Twenty times a year, a belt conveyor's worm gearmotor, 27 kg, has to hang under a cart's frame. Take as datum the point on its foot plane under the middle of the reducer. The foot is 150 mm long and 136 wide, with M10 bolts at 116 × 110 mm. A frame beam's underside lies 195 mm above, from 10 to 160 mm inboard. Stiffening plates 8 mm thick stand at both ends, their outer faces 140 mm fore and aft. The rear one runs across the floor; the front one is cut out for the motor, from its outboard edge to 62 mm inboard and up to 125 mm above the datum. A side skirt limits the room to 93 mm outboard. The chain pulls with up to 3.5 kN, 157 mm outboard and 120 mm up, towards a shaft 550 mm behind and 282 mm above the reducer's own. The chain, of 12.7 mm pitch, is tensioned here.

The gearmotor needs a flat floor and a stiff way up to the beam. One S235 plate, 8 mm thick, gives both with a single fold, so no weld lies in the corner where floor and upright meet.

The floor runs from 80 mm outboard, 12 past the foot and 13 short of the skirt, to the upright's outer face 105 mm inboard. That puts the upright well under the beam. The inside radius of 10 mm begins 19 mm behind the foot, so the foot sits flat. The length of 280 mm meets the outer faces of the end plates.

Four slots, 11 mm wide with 20 mm between end centres, let the reducer slide 10 mm each way. The chain slopes, so 10 mm changes its length by 2 × 10 × 550/618 = 18 mm, more than one pitch. The laser cuts the slots before folding.

The model, in build123d:

```python
"""Reducer shelf. The origin lies on the floor's underside, 8 below the brief's datum; +x is forward, +y inboard."""

from build123d import *

FRAME_Z = 380
WORM_Y = -555
WORM_Z = 305
WORM_BASE = 120
WORM_FEET = (116, 110)
SHELF_W, SHELF_T, SHELF_R, SHELF_Y, SHELF_SLOT = 280, 8, 10, (-635, -450), 20
SHELF_Z = WORM_Z - WORM_BASE
CLEAR = {3: 3.4, 4: 4.5, 5: 5.5, 6: 6.6, 8: 9, 10: 11, 12: 13.5, 16: 17.5, 20: 22}
SIDES = (-1, 1)
CUT = Mode.SUBTRACT


def grid(dx, dy):
    return [(i * dx / 2, j * dy / 2) for i in SIDES for j in SIDES]


def folded(plane, path, t, r):
    """The section of a sheet whose outer face follows the path, with square folds to the left."""
    ways = [(Vector(b) - Vector(a)).normalized() for a, b in zip(path, path[1:])]
    left = [Vector(-w.Y, w.X) * t for w in ways]
    inner = [Vector(p) + sum(left[max(k - 1, 0):k + 1], Vector()) for k, p in enumerate(path)]
    with BuildSketch(plane) as section:
        with BuildLine():
            FilletPolyline(*path, radius=r + t)
            FilletPolyline(*inner, radius=r)
            Line(path[0], inner[0])
            Line(path[-1], inner[-1])
        make_face()
    return section.sketch


SHELF_FRONT, SHELF_BACK, SHELF_H = SHELF_Y[0] - WORM_Y, SHELF_Y[1] - WORM_Y, FRAME_Z - SHELF_Z + SHELF_T


def shelf_slots():
    """The reducer slides in these to tension the chain."""
    with BuildSketch() as s:
        with Locations(*grid(*WORM_FEET)):
            SlotCenterToCenter(SHELF_SLOT, CLEAR[10])
    return s.sketch


with BuildPart() as p:
    extrude(folded(Plane.YZ, [(SHELF_FRONT, 0), (SHELF_BACK, 0), (SHELF_BACK, SHELF_H)], SHELF_T, SHELF_R), SHELF_W / 2, both=True)
    extrude(shelf_slots(), SHELF_T, mode=CUT)

result = p.part
```
